Under the arm of a bag sealer, this lever props the jaw open and works a switch as it shuts. Positions are from its 4 mm hinge pin, with the lever as it stands when shut; it swings 26° from there to rest. It fits inside the arm, 24.3 mm wide, and carries an adjustable M3 screw 21 mm ahead, whose head holds the arm 8.4 mm up. Through a slot 4.2 mm wide at its top, 10.9 mm to the near side, it reaches down to the switch's button, 13.5 mm ahead, 58 mm down and 7 mm to the near side, and at rest it leans on the slot's front end. From 13 to 29 mm ahead of the pin, the slot widens toward the middle to at least 10.1 mm, so that a foot wider than 4.2 mm can be let in from above. A coil spring, 15 mm inside and 17 mm outside, pushes it forward 40.5 mm down, square to it at rest, with 9 to 16 N. The yearly need is 50,000.

One piece has to hold a thread, carry a spring and strike a button in a narrow slot. Sheet steel, 1.9 mm thick and zinc plated, does all of it, and 50,000 pieces a year pay for a progressive die.

Two cheeks and a web form a channel 23.6 mm wide. The cheeks' 4.1 mm eyes lie far apart on the pin, so the lever doesn't twist under its one-sided leg. The web is tapped for the screw.

The near cheek runs on down as the leg. At its neck, about 9.7 mm wide, the shut spring bends it with some 580 N mm; the section modulus is 30 mm³, so the stress is about 19 MPa.

The spring stands on two shoulders cut in the leg's rear edge. Between them a tapered nose, 14.6 mm wide at its root, centres the coil. The shoulders are turned 27°, so that they face the spring squarely at rest.

At the foot, a flange bent inward gives the button a flat face 7.5 mm high.

CAD program (CadQuery, mm):

```python
"""Switch lever."""

from math import radians, tan
import cadquery as cq

OPEN = 27
STEEL_T, STEEL_R, LEVER_HALF = 1.9, 1, 11.8
LEVER_TOP, WEB_FRONT, WEB_REAR, EYE_R, EYE_HOLE = 5.2, -24.5, -12, 5, 4.1
CLICK_X = -21
LEG_FRONT, LEG_REAR, LEG_TOP, LEG_LEAN = -18.5, -8.5, -10, 9.5
LEG_END = -62
STRIKER_X = -13.5
STRIKER_H = 7.5
STRIKER_Y = -3.5
LEVER_SEAT, SEAT_HALF, NOSE_HALF, NOSE_L, NOSE_TIP = (-5.5, -40.5), 9, 7.3, 6, 4.5


def at(place, x=0, y=0, z=0):
    return (place * cq.Location((x, y, z))).toTuple()[0]


def outline(corners):
    """A face through corners (x, y) or (x, y, radius)."""
    points = [c[:2] for c in corners]
    face = cq.Sketch().polygon([*points, points[0]])
    for x, y, radius in (c for c in corners if len(c) == 3):
        face = face.vertices(cq.selectors.NearestToPointSelector((x, y, 0))).fillet(radius).reset()
    return face


def leg_front(z):
    return LEG_FRONT + (z - LEG_TOP) * tan(radians(LEG_LEAN))


CHEEK_TOP, STRIKER_ROOT = LEVER_TOP - STEEL_T - STEEL_R, STRIKER_X - STEEL_T - STEEL_R


def cheek_corners():
    return [(WEB_REAR, CHEEK_TOP), (WEB_REAR, CHEEK_TOP - 1), (WEB_REAR + 3, CHEEK_TOP - 1, 1), (-EYE_R / 2, EYE_R, EYE_R - 0.5), (EYE_R, EYE_R, EYE_R - 0.5), (EYE_R, -EYE_R, EYE_R - 0.5),
            (WEB_FRONT, -EYE_R, 2), (WEB_FRONT, CHEEK_TOP)]


def leg_corners():
    """The near cheek with its leg, from the bend of the web round to it again. The spring stands on two shoulders, with a nose between them."""
    cheek, facing = cheek_corners(), cq.Location((*LEVER_SEAT, 0), (0, 0, 1), OPEN)
    steps = [(0, SEAT_HALF), (0, NOSE_HALF), (NOSE_L / 3, NOSE_HALF), (NOSE_L, NOSE_TIP, 2), (NOSE_L, -NOSE_TIP, 2), (NOSE_L / 3, -NOSE_HALF), (0, -NOSE_HALF), (0, -SEAT_HALF)]
    seat = [(*at(facing, a, b)[:2], *r) for a, b, *r in steps]
    down = [(LEG_REAR + 0.5, -EYE_R, 1), *seat, (STRIKER_ROOT - 2, seat[-1][1] - 2, 1), (STRIKER_ROOT - 2, LEG_END + STRIKER_H, 1), (STRIKER_ROOT, LEG_END + STRIKER_H)]
    return [*cheek[:-2], *down, (STRIKER_ROOT, LEG_END), (leg_front(LEG_END), LEG_END, 3), (leg_front(-EYE_R), -EYE_R, 1), *cheek[-2:]]


inner = LEVER_HALF - STEEL_T
web = outline([
    (inner, 0), (LEVER_HALF, 0),
    (LEVER_HALF, LEVER_TOP, STEEL_R + STEEL_T), (-LEVER_HALF, LEVER_TOP, STEEL_R + STEEL_T),
    (-LEVER_HALF, 0), (-inner, 0),
    (-inner, LEVER_TOP - STEEL_T, STEEL_R), (inner, LEVER_TOP - STEEL_T, STEEL_R),
])
lever = cq.Workplane("YZ", origin=(WEB_FRONT, 0, 0)).placeSketch(web).extrude(WEB_REAR - WEB_FRONT)
lever = lever.cut(cq.Workplane("XY", origin=(CLICK_X, 0, 0)).circle(3 / 2).extrude(LEVER_TOP + 1))  # M3

for offset_y, corners in ((inner, leg_corners()), (-LEVER_HALF, cheek_corners())):
    cheek = outline(corners).circle(EYE_HOLE / 2, mode="s")
    lever = lever.union(cq.Workplane("XZ", origin=(0, -offset_y, 0)).placeSketch(cheek).extrude(STEEL_T))

# the flange that strikes the switch
striker = outline([
    (STRIKER_ROOT - 1, -inner), (STRIKER_ROOT - 1, -LEVER_HALF),
    (STRIKER_X, -LEVER_HALF, STEEL_R + STEEL_T), (STRIKER_X, STRIKER_Y),
    (STRIKER_X - STEEL_T, STRIKER_Y), (STRIKER_X - STEEL_T, -inner, STEEL_R),
])
lever = lever.union(cq.Workplane("XY", origin=(0, 0, LEG_END)).placeSketch(striker).extrude(STRIKER_H))

result = lever
```
